A curved link is hinged to the rim of a wrist platform by a small ball bearing. A spacer is needed between platform and bearing, three per wrist, 300 a year. Radii are from the wrist's centre, along the hinge's axis.
- Platform: a flat seat at 24 mm, in a pocket 7.9 mm across, with an M3 thread.
- Bearing: 3 × 10 × 4 mm, from 31 to 35 mm. Its inner ring is 5.2 mm across at the face and is the only part that may be touched.
- Link: its inner face is at 29 mm, with a hole of 8 mm from there to the bearing. It swings freely.
- An M3 screw from outside clamps everything.
- Peak load at the bearing's middle, 33 mm out: 112 N across the axis and 112 N along it.
- In plain view, indoors.

The spacer must be 31 − 24 = 7 mm long and bear on the inner ring alone. I make it a stepped bush: a 7.8 mm base for stability and a nose 5 mm across and 3 mm long, smaller than the inner ring's 5.2 mm. The shoulder ends at 28 mm, 1 mm short of the swinging link, and is chamfered.

The cross load works 9 mm from the seat. The base bears on a ring 7.2 mm across with a 3.2 mm hole, and its edge starts to lift once the load stands (7.2² + 3.2²) / (8 × 7.2) = 1.08 mm off centre. To prevent that, the screw must hold 112 × 9 / 1.08 = 930 N, plus 112 N of pull, about 1,050 N in all. An M3 tightened to 0.9 N m gives about 1.5 kN, so the joint stays shut. At 1.5 kN the nose sees 1,500 / 11.6 mm² = 130 MPa, and the cross load, 5 mm from the nose's root, adds 112 × 5 / 10.2 mm³ = 55 MPa of bending. The sum, 185 MPa, is within what aluminium 6061-T6 bears.

It is turned from bar in one chucking, with a 3.2 mm bore for the screw, and anodised black because it is seen.

CAD program (CadQuery, mm):

```python
"""Pivot standoff. z = 0 is the platform's seat, 24 mm from the wrist's centre; Z points outward along the hinge's axis."""

import cadquery as cq

LEAD_IN = 0.3
ARC_OUT = 35
PIVOT_BEARING = (3, 10, 4)
PIVOT_FACE = 24
STANDOFF_D = 7.8
NOSE_D = 5
NOSE_L = 3


def turn_profile(points):
    """Revolves (r, z) about Z."""
    return cq.Workplane("XZ").polyline(points).close().revolve(360, (0, 0), (0, 1))


STANDOFF_L = ARC_OUT - PIVOT_BEARING[2] - PIVOT_FACE
STANDOFF_BORE = 3.2
STANDOFF_RIM = [
    (NOSE_D / 2, STANDOFF_L),
    (NOSE_D / 2, STANDOFF_L - NOSE_L),
    (STANDOFF_D / 2 - 1, STANDOFF_L - NOSE_L),
    (STANDOFF_D / 2, STANDOFF_L - NOSE_L - 1),
    (STANDOFF_D / 2, LEAD_IN),
    (STANDOFF_D / 2 - LEAD_IN, 0),
]

standoff = turn_profile([(STANDOFF_BORE / 2, STANDOFF_L), *STANDOFF_RIM, (STANDOFF_BORE / 2, 0)])

result = standoff
```
